- Drives the overhung pulley of a wire saw from a hydraulic motor. Positions run rearward from the wire's plane, mm.
- Pulley hub: -30 to 34, bore 35, keyway for a 10 × 8 × 50 key.
- Loose spacer: 34 to 50, bore 40.2.
- Bearings, 40 mm bore: front one 50 to 78, rear one 122 to 140. The spacer must clamp the front inner ring.
- Coupling hub: 141 to 176, bore 25, key 8 × 7 × 32.
- A 12 mm end washer and an M16 × 40 screw hold the pulley hub from the front.
- Loads: 4.8 kN across the shaft at 0, steady in direction; torque up to 166 Nm; 1,720 rpm.
- 6 a year.

The pull stays still while the shaft turns, so every revolution reverses the bending. At the front bearing's middle it is 4.8 kN × 64 mm = 307 Nm, or 49 MPa on 40 mm. The torque is hardest on the tail, where 21 mm remain beside the key seat: 91 MPa. Quenched and tempered 42CrMo4 suits both.

I turn it from bar, 206 mm long. A 48 mm collar between the bearings gives each inner ring a 4 mm shoulder. The bearing seats are 40.01 mm for a tight fit, because the inner rings turn.

The front end stops 2 mm inside the pulley hub, and the step behind the hub 1 mm short of it. The screw therefore clamps hub, spacer and inner ring against the collar. Its M16 thread is 32 mm deep, and the screw enters 26 mm. The two key seats are milled, 5 and 4 mm deep.

The part in build123d (millimetres):

```python
"""Drive shaft."""

import math
from build123d import *

PITCH = {4: 0.7, 6: 1, 8: 1.25, 10: 1.5, 12: 1.75, 16: 2}
WHEEL_HUB_Z = (-34, 30)  # runs forward from the wire; the shaft's and bearings' positions run rearward
BEARING_BORE = 40
DRIVE_BEARINGS = (50, 122)
MAIN_BEARING_W = 28  # BS2-2208-2RS, for the 9 kN behind the overhung pulley
MOTOR_SHAFT_D = 25
SHAFT_NOSE_D, SHAFT_MIDDLE_D, SHAFT_Z, SHAFT_TAIL_Z = 35, 48, (-28, 178), 141
NOSE_KEY, TAIL_KEY = (10, 8, 50, 5), (8, 7, 32, 4)  # DIN 6885 A: width, height, length, depth in the shaft
SHAFT_CHAMFER, SHAFT_TAP, SHAFT_DRILL, PILOT_PLAY = 0.5, 32, 40, 0.05


def profile(corners):
    """A flat outline with its corner radii."""
    points = [c[:2] for c in corners]
    clockwise = sum(a[0] * b[1] - a[1] * b[0] for a, b in zip(points, points[1:] + points[:1])) < 0
    with BuildSketch() as sketch:
        Polygon(*(points[::-1] if clockwise else points), align=None)
        for x, y, *radius in corners:
            if radius:
                fillet(sketch.vertices().sort_by_distance((x, y, 0))[0], radius[0])
    return sketch.sketch


def steps_section(steps, start=0):
    """Half the section of a stepped round; steps are (diameter, z at which it ends)."""
    points = [(0, start)]
    for diameter, end in steps:
        points += [(diameter / 2, points[-1][1]), (diameter / 2, end)]
    return Plane.XZ * profile([*points, (0, points[-1][1])])


def rims(piece, *circles):
    """The round edges (diameter, z) about the z axis."""
    return [e for e in piece.edges().filter_by(GeomType.CIRCLE) for d, z in circles
            if abs(2 * e.radius - d) < 1e-3 and (e.arc_center - Vector(0, 0, z)).length < 1e-3]


def tapped_hole(size, tap, drill):
    """Half the section of a blind tapped hole that goes down from z = 0, with its drill point."""
    core = (size - PITCH[size]) / 2
    return Plane.XZ * profile([(0, 0), (size / 2 + 0.5, 0), (size / 2, -0.5), (size / 2, -tap), (core, -tap), (core, -drill), (0, -drill - core * math.tan(math.radians(20)))])


SEAT_D = BEARING_BORE + 0.01  # k6
NOSE_KEY_Z, TAIL_KEY_Z = 2, SHAFT_TAIL_Z + 18


def key_seat(key, shaft_d, z):
    """The sketch of a key's seat, on its floor."""
    width, _, length, sunk = key
    with BuildSketch(Plane.YZ.offset(shaft_d / 2 - sunk)) as seat:
        with Locations((0, z)):
            SlotOverall(length, width, rotation=90)
    return seat.sketch


NOSE_D, TAIL_D = SHAFT_NOSE_D - PILOT_PLAY, MOTOR_SHAFT_D - PILOT_PLAY
NOSE_END = 1 - WHEEL_HUB_Z[0]  # short of the hub, which bears on the spacer

front, end = SHAFT_Z
steps = [(NOSE_D, NOSE_END), (SEAT_D, DRIVE_BEARINGS[0] + MAIN_BEARING_W), (SHAFT_MIDDLE_D, DRIVE_BEARINGS[1]), (SEAT_D, SHAFT_TAIL_Z), (TAIL_D, end)]
with BuildPart() as shaft:
    revolve(steps_section(steps, front), Axis.Z)
    chamfer(rims(shaft, (NOSE_D, front), (TAIL_D, end), (SEAT_D, NOSE_END), (SEAT_D, SHAFT_TAIL_Z)), SHAFT_CHAMFER)
    revolve(Pos(0, 0, front) * Rot(180, 0, 0) * tapped_hole(16, SHAFT_TAP, SHAFT_DRILL), Axis.Z, mode=Mode.SUBTRACT)
    extrude(key_seat(NOSE_KEY, SHAFT_NOSE_D, NOSE_KEY_Z), amount=NOSE_KEY[1], mode=Mode.SUBTRACT)
    extrude(key_seat(TAIL_KEY, MOTOR_SHAFT_D, TAIL_KEY_Z), amount=TAIL_KEY[1], mode=Mode.SUBTRACT)

result = shaft.part
```
